We need the enclosure of a loudspeaker that is also a desk figure's cube-shaped head. Datum: the cube's centre; front at −y, z up, in mm. Keep it within 130 each way.

- Driver: 78 frame, 34 deep, four M3 screws on a 63 square, foam gasket 79 across and 3 thick. It goes in from behind.
- Rear: a panel, 100 × 94 × 3, on a 2 thick flange of the same outline, with M3 screws at x = ±45, z = ±42. The flange's tub, 85.4 × 79.4, reaches y = 19. A foam gasket, 3.5 wide and 3 thick, seals round the tub.
- Neck: an 18 spigot rises to z = −43. It has an M4 cross thread at z = −53, reached from behind, and a 3.3 peg hole at x = 5.
- Top: a cap, 91 across with a 2 wall, with a 3 wide key at its rear.

The air space must be tight and at least 0.7 litre. A hand may press down with 100 N. Indoors; 50 a year.

An airtight box has fewest leaks when it has fewest joints, so five faces, the front baffle and the neck socket are one PA12 powder print, open only at the back and at the sound mouth.

The cube is 122 mm over its edge beads. Side walls are 3 mm and the floor 3.5 mm, stiffened by crossed ribs 7 mm high. Inside, 108 × 97 × 109.5 mm makes 1.15 litres, of which about 0.85 remains after tub, driver and neck socket.

The rear opening, 86 × 80 mm, passes the driver. Around it the flange meets a hard seat, with a rebate 2 mm deep that sets the gasket's squeeze. Screws run in brass inserts, so the box can be reopened.

The spigot's socket has a 3 mm roof, which 100 N loads in shear at 100 / (π × 18 × 3) = 0.6 MPa. A peg lines up the cross holes, and a closed tunnel leads the screwdriver there without opening the air space. A notched collar on top locates the cap.

CAD program (build123d, mm):

```python
"""Cube frame. The whole cube but its back, in one airtight piece."""

from build123d import *

UP = (Align.CENTER, Align.CENTER, Align.MIN)
DOWN = (Align.CENTER, Align.CENTER, Align.MAX)
SIDES = (1, -1)  # the figure's left, its right
GAP = 0.2  # a side, round what lies in a printed seat
LEAD_IN = 0.5
MACHINE = {3: (2.5, 3.4, 5.6, 2.4), 4: (3.3, 4.5, 8, 3.1)}  # tap drill, clearance, head, head height
WALL = 2.5
NECK_Z = 197
SPIGOT_D, SPIGOT_TOP, SPIGOT_ROOF, SPIGOT_CROSS, SPIGOT_PAD = 18, 28, 3, 18, 13  # one M4 cross screw, driven from behind, draws the spigot against its socket
PEG_AT = 5
PEG_D = 2.8
PEG_L = 3
HEAD_Z = 268
CUBE, FACE = 61, 59  # half sizes from the centre: over the edge beads, over the faces
CORNER_AT, CORNER_R = 42, 24
BEAD_L, BEAD_EDGE, BEAD_CHAMFER = 102, 53.5, 0.8
DISH, DISH_R = 52, 12
COVER_DISH, FRONT_DISH = (2, 6), (4.5, 11)  # depth, width of the blend
ROOM, ROOM_R, FLOOR_T, BAFFLE, RIM, RIB_H = 54, 6, 3.5, 9, 12, 7  # the front wall and the rear rim end so far below their faces
WINDOW_W, WINDOW_H, WINDOW_R = 86, 80, 12  # the driver goes in through the back
PANEL_W, PANEL_H, PANEL_R, PANEL_T, PANEL_PLAY, PANEL_PITCH = 100, 94, 7, 3, 0.3, (90, 84)  # four screws draw the rear panel and the bay's flange down on a hard seat
GASKET_W = 3.5
GASKET_SQUEEZED = 2
MOUTH_D, MOUTH_LIP, MOUTH_DEEP = 66, 3, 14.5
DRIVER_W = 78
DRIVER_PITCH = 63
DRIVER_GASKET_D = DRIVER_W + 1
DRIVER_GASKET_SQUEEZED = 2
INSERT_D = 4
INSERT_HOLE = 8
BAY_WALL = 2
CAP_R = 45.5
CAP_WALL, CAP_LAP, CAP_KEY = 2, 4, 3  # the cap is glued over a keyed collar on the cube
FACES = {"front": Rot(90, 0, 0), "rear": Rot(0, 0, 180) * Rot(90, 0, 0), "left": Rot(0, 90, 0), "right": Rot(0, -90, 0), "top": Rot(0, 0, 0), "bottom": Rot(180, 0, 0)}
FACES = {name: turn * Pos(0, 0, FACE) for name, turn in FACES.items()}  # z outward, from the cube's face
DRIVER_SCREWS = [(x * DRIVER_PITCH / 2, y * DRIVER_PITCH / 2) for x in SIDES for y in SIDES]
PANEL_SCREWS = [(x * PANEL_PITCH[0] / 2, y * PANEL_PITCH[1] / 2) for x in SIDES for y in SIDES]
HEAD_SCREW = Pos(0, SPIGOT_PAD, SPIGOT_CROSS) * Rot(-90, 0, 0)  # from the neck's centre
COVER_BACK = -COVER_DISH[0] - PANEL_T
SEAT = COVER_BACK - BAY_WALL


def window(grow=0):
    """Width, height and corner radius of the cube's rear opening, grown all round."""
    return WINDOW_W + 2 * grow, WINDOW_H + 2 * grow, WINDOW_R + grow


def dish(deep, blend):
    """What a face of the cube is sunk by."""
    radius = (blend**2 + deep**2) / (2 * deep)
    half = DISH - blend + radius
    with BuildPart() as hollow:
        with BuildSketch(Plane.XY.offset(-deep)):
            RectangleRounded(2 * half, 2 * half, DISH_R - blend + radius)
        extrude(amount=radius + 1)
        fillet(hollow.edges().group_by(Axis.Z)[0], radius)
        split(bisect_by=Plane.XY.offset(0.5), keep=Keep.BOTTOM)
    return hollow.part


front, rear, top, ball = FACES["front"], FACES["rear"], FACES["top"], Pos(0, 0, NECK_Z - HEAD_Z)
driver_screws = [front * Pos(x, y, -MOUTH_DEEP) for x, y in DRIVER_SCREWS]
panel_screws = [rear * Pos(x, y, SEAT) for x, y in PANEL_SCREWS]
collar = CAP_R - CAP_WALL - 3 * GAP
with BuildPart() as field:  # what lies between the beads of one face
    Box(2 * BEAD_EDGE, 2 * BEAD_EDGE, CUBE - FACE - BEAD_CHAMFER, align=UP)
    extrude(field.faces().sort_by(Axis.Z)[-1], amount=2 * BEAD_CHAMFER, taper=-45)
    with GridLocations(BEAD_L + 10, BEAD_L + 10, 2, 2):
        Box(10, 10, 3, align=UP)
with BuildPart() as room:
    with Locations((0, BAFFLE - FACE, FLOOR_T - FACE)):
        Box(2 * ROOM, 2 * FACE - BAFFLE - RIM, ROOM + FACE - FLOOR_T, align=(Align.CENTER, Align.MIN, Align.MIN))
    fillet(room.edges().filter_by(Axis.Y), ROOM_R)
    with Locations(front):  # the seat of the driver's gasket
        Cylinder(DRIVER_GASKET_D / 2, MOUTH_DEEP - DRIVER_GASKET_SQUEEZED, align=DOWN, mode=Mode.SUBTRACT)
    with Locations(*driver_screws):
        Cylinder(INSERT_D + 0.5, MOUTH_DEEP, align=UP, mode=Mode.SUBTRACT)
    with Locations(*panel_screws):
        Cylinder(INSERT_D + 0.5, INSERT_HOLE + 2, align=DOWN, mode=Mode.SUBTRACT)
    with Locations((0, 0, -FACE)):  # ribs, the neck's socket, and the tunnel to its screw
        Box(2 * FACE, FLOOR_T, FLOOR_T + RIB_H, align=UP, mode=Mode.SUBTRACT)
        Box(FLOOR_T, 2 * FACE, FLOOR_T + RIB_H, align=UP, mode=Mode.SUBTRACT)
    with Locations(ball):
        Cylinder(SPIGOT_PAD + 1, SPIGOT_TOP + SPIGOT_ROOF, align=UP, mode=Mode.SUBTRACT)
    with Locations(ball * HEAD_SCREW * Pos(0, 0, -SPIGOT_PAD)):
        Cylinder(MACHINE[4][2] / 2 + WALL, FACE, align=UP, mode=Mode.SUBTRACT)
with BuildPart() as cube:
    Box(*[2 * (CORNER_AT + CORNER_R)] * 3)
    fillet(cube.edges(), CORNER_R)
    Box(*[2 * CUBE] * 3, mode=Mode.INTERSECT)
    with Locations(*FACES.values()):
        add(field.part, mode=Mode.SUBTRACT)
    with Locations(FACES["left"], FACES["right"], top, rear):
        add(dish(*COVER_DISH), mode=Mode.SUBTRACT)
    with Locations(front):
        add(dish(*FRONT_DISH), mode=Mode.SUBTRACT)
        Cylinder(MOUTH_D / 2, MOUTH_DEEP, align=DOWN, mode=Mode.SUBTRACT)
    fillet(cube.edges().filter_by(GeomType.CIRCLE).filter_by(lambda edge: abs(edge.radius - MOUTH_D / 2) < 0.01).sort_by(Axis.Y)[0], MOUTH_LIP)
    add(room.part, mode=Mode.SUBTRACT)
    for sizes, deep in (((PANEL_W + 2 * PANEL_PLAY, PANEL_H + 2 * PANEL_PLAY, PANEL_R + PANEL_PLAY), -SEAT), (window(GASKET_W + GAP), GASKET_SQUEEZED - SEAT), (window(), RIM)):
        with BuildSketch(Plane(rear)):  # the panel's seat, the gasket's rebate, the opening
            RectangleRounded(*sizes)
        extrude(amount=-deep, mode=Mode.SUBTRACT)
    with Locations(*driver_screws, *[place * Rot(180, 0, 0) for place in panel_screws]):
        Cylinder(INSERT_D / 2, INSERT_HOLE, align=UP, mode=Mode.SUBTRACT)
    with BuildSketch(Plane(top).offset(-COVER_DISH[0])):  # the cap's collar
        Circle(collar)
        Circle(collar - CAP_WALL, mode=Mode.SUBTRACT)
        Rectangle(CAP_KEY + 2 * GAP, CAP_R, align=(Align.CENTER, Align.MIN), mode=Mode.SUBTRACT)
    extrude(amount=CAP_LAP)
    with Locations(FACES["bottom"]):
        CounterSinkHole(SPIGOT_D / 2 + GAP, SPIGOT_D / 2 + GAP + LEAD_IN, FACE + ball.position.Z + SPIGOT_TOP, 90)
    with Locations(ball * Pos(PEG_AT, 0, SPIGOT_TOP)):
        Cone(PEG_D / 2 - GAP, PEG_D / 2, PEG_L, align=DOWN)
    with Locations(ball * HEAD_SCREW):
        Cylinder(MACHINE[4][1] / 2, SPIGOT_PAD, align=DOWN, mode=Mode.SUBTRACT)
        Cylinder(MACHINE[4][2] / 2 + PANEL_PLAY, CUBE, align=UP, mode=Mode.SUBTRACT)

result = cube.part
```
